In a robot vacuum, an open-bottomed plastic duct stands over the chassis floor and leads air to the fan; this piece closes the joint at its foot against 5 kPa of suction. The duct is screwed down from above onto fixed posts, which leave 1 mm between its foot and the flat floor. Its reference outline, in mm from the robot's centre (x left, y back), with corner radii in brackets, runs through 70.2, 97 (2.5); 80, 92 (3); 80, 55 (20); 122, 55 (20); 122, 94 (16); 100, 98 (3); 97.5, 112 (5); and 70.2, 132.6 (2.5). The foot's wall lies between 0.3 and 2.1 mm inside that outline; at the two corners on x = 70.2 its inner face is drawn from a radius of 3.6 instead of 2.5, so that the wall is 3.2 mm thick in the sharp rear one. Fine dust passes, but no water. The yearly number is 60,000.

The joint is flat and never moves, and the screws hold the gap, so a foam ring cut from sheet on a steel-rule die is enough. A moulded gasket would need its own tool and a groove in the floor.

The sheet is 1.5 mm thick and is squeezed to 1 mm, a third of its height. That takes up small waves in two moulded faces without pushing the duct off its posts.

The ring follows the duct's outline from 0.6 mm outside it to 2.2 mm inside, a band 2.8 mm wide. The wall, 1.8 mm thick, therefore lands fully on foam nearly all the way round, with 0.9 mm to spare outside and 0.1 mm inside. In the sharp rear corner, where the wall is 3.2 mm thick, its inmost 1.3 mm stands past the foam; the other 1.9 mm lands on it, as much as elsewhere, so the joint is closed there too. Most of the spare width is outside, where it doesn't narrow the airway.

The part in CadQuery (millimetres):

```python
"""Fan duct foot seal."""

import cadquery as cq

DUCT_X = 70.2
FOOT_SEAL = 1.5


def poly(*corners):
    """A closed wire through (x, y, corner radius)."""
    wire = cq.Wire.makePolygon([cq.Vector(x, y, 0) for x, y, r in corners], close=True)
    for x, y, r in corners:
        point = cq.Vector(x, y, 0)
        vertex = min(wire.Vertices(), key=lambda v: (v.Center() - point).Length)
        wire = wire.fillet2D(r, [vertex])
    return wire


def inset(outline, by):
    return cq.Workplane("XY").add(outline).toPending().offset2D(-by, "intersection")


def fan_duct_outline(corner=2.5):
    return poly((DUCT_X, 97, corner), (80, 92, 3), (80, 55, 20), (122, 55, 20), (122, 94, 16), (100, 98, 3), (97.5, 112, 5), (DUCT_X, 132.6, corner))


outline = fan_duct_outline()

result = inset(outline, -0.6).extrude(FOOT_SEAL).cut(inset(outline, 2.2).extrude(FOOT_SEAL))
```
